A robot's levelling link swings in a fork at each end, and this part is the axle of one such joint. Distances are from the joint's middle plane, the same on both sides. Two taper roller bearings of 50 mm bore sit from 17 to 41 mm. Beyond them, cupped caps with 50 mm H7 bores sit in the fork's ears, in bores that span 54 to 84 mm at one end of the link and 58 to 94 mm at the other; the cups' floors lie at 94 mm and are 10 mm thick. The two caps must be drawn towards each other through this part, so that they clamp the bearings' inner rings solid. The link pulls with up to 105 kN while it rocks slowly. The yearly need is 400.

Each bearing passes 52.5 kN to an ear's bore, whose middle lies up to 47 mm further out. That bends the axle with 2.5 kN m, or 201 MPa in a solid 50 mm section. I turn it from quenched and tempered 42CrMo4, which carries this with a good margin and needs no later heat treatment.

It is a plain pin without a shoulder, so it can be pushed through from either side. The middle 82 mm carries the bearings at 50 mm. The ends are 0.04 mm smaller and ground to h6, so that they slide into the caps.

Each end has four M6 threads on an 18 mm radius, 13 mm deep, for screws through the caps' floors. They stop short of the highly bent middle. The pin is 187 mm long in a space of 188 mm. It bottoms in one cap, and the other cap's screws can still pull the bearing stack tight.

The model, in FreeCAD:

```python
"""Rear link pin."""

import math
import FreeCAD as App
import Part
from FreeCAD import Vector

LEAD_IN, PLAY = 1, 0.04
PITCH = {3: 0.5, 4: 0.7, 5: 0.8, 6: 1, 8: 1.25, 10: 1.5, 12: 1.75, 16: 2, 20: 2.5, 24: 3, 36: 2, 48: 1.5}
UP = Vector(0, 0, 1)
DOWN = Vector(0, 0, -1)
REAR_LINK_W = 100


class Pivot:
    """Two opposed taper roller bearings in a boss. Their pin runs through both ears of a fork, in caps that are screwed to its ends and clamp the cones against a spacer."""

    def __init__(self, bearing, boss, face):
        self.bearing = bearing
        self.boss = boss  # half widths: the boss, the caps' faces
        self.face = face


BEARINGS = {"33013": (65, 100, 27, 80, 10), "33010": (50, 80, 24, 62, 8), "32006": (30, 55, 17, 40, 7)}
CAP_SCREWS = {"33013": (8, 25, 24), "33010": (6, 20, 18), "32006": (5, 20, 9.5)}  # thread, length, radius; four in each cap
CAP_FLOOR = 10
PIN_GAP = 1
TAIL = Pivot("33010", REAR_LINK_W / 2, 104)


def polar(r, angle):
    return r * math.cos(math.radians(angle)), r * math.sin(math.radians(angle))


def circle_of(r, count, first=0):
    return [polar(r, first + 360 * k / count) for k in range(count)]


def turned(rows, edge):
    """The ground rows about z, with a chamfer on each end."""
    (d, z0, hub0), (hub_d, _, hub1), (_, _, z1) = rows
    shaft = Part.makeCylinder(d / 2, z1 - z0, Vector(0, 0, z0))
    shaft = shaft.makeChamfer(edge, [e for e in shaft.Edges if isinstance(e.Curve, Part.Circle)])
    hub = Part.makeCylinder(hub_d / 2, hub1 - hub0, Vector(0, 0, hub0))
    return shaft.fuse(hub).removeSplitter()


def tap_drill(d, depth):
    """Diameter and depth of the hole under a thread."""
    return round(d - PITCH[d], 1), depth + 3 * PITCH[d]


def drill_point(d):
    return d / 2 / math.tan(math.radians(59))


def cutter(d, depth):
    """The room that a tapped hole takes, along z from its mouth."""
    core, deep = tap_drill(d, depth)
    thread = Part.makeCylinder(d / 2, depth)
    drill = Part.makeCylinder(core / 2, deep)
    point = Part.makeCone(core / 2, 0, drill_point(core), Vector(0, 0, deep))
    return thread.multiFuse([drill, point]).removeSplitter()


def facing(at, way):
    """The place whose z points along way."""
    return App.Placement(at, App.Rotation(UP, way))


def level(points, z):
    return [Vector(x, y, z) for x, y in points]


def cone_face(pivot):
    """How far from a pivot's middle its bearings end."""
    return pivot.boss - BEARINGS[pivot.bearing][4] - LEAD_IN


def pin_rows(pivot):
    """The ground rows of a pin: its ends slide in the caps, its middle carries the cones."""
    bore, hub, end = BEARINGS[pivot.bearing][0], cone_face(pivot), pivot.face - CAP_FLOOR - PIN_GAP / 2
    return [(bore - PLAY, -end, -hub), (bore, -hub, hub), (bore - PLAY, hub, end)]


def cap_screws(pivot, z):
    return level(circle_of(CAP_SCREWS[pivot.bearing][2], 4, 45), z)


def pin_cuts(pivot):
    (m, length, _), end = CAP_SCREWS[pivot.bearing], pin_rows(pivot)[-1][2]
    hole = cutter(m, length - CAP_FLOOR + 3)
    return [hole.transformed(facing(p, way).toMatrix()) for z, way in ((-end, UP), (end, DOWN)) for p in cap_screws(pivot, z)]


pivot = TAIL

pin = turned(pin_rows(pivot), LEAD_IN)
pin = pin.cut(pin_cuts(pivot))

result = pin
Part.show(result)
```
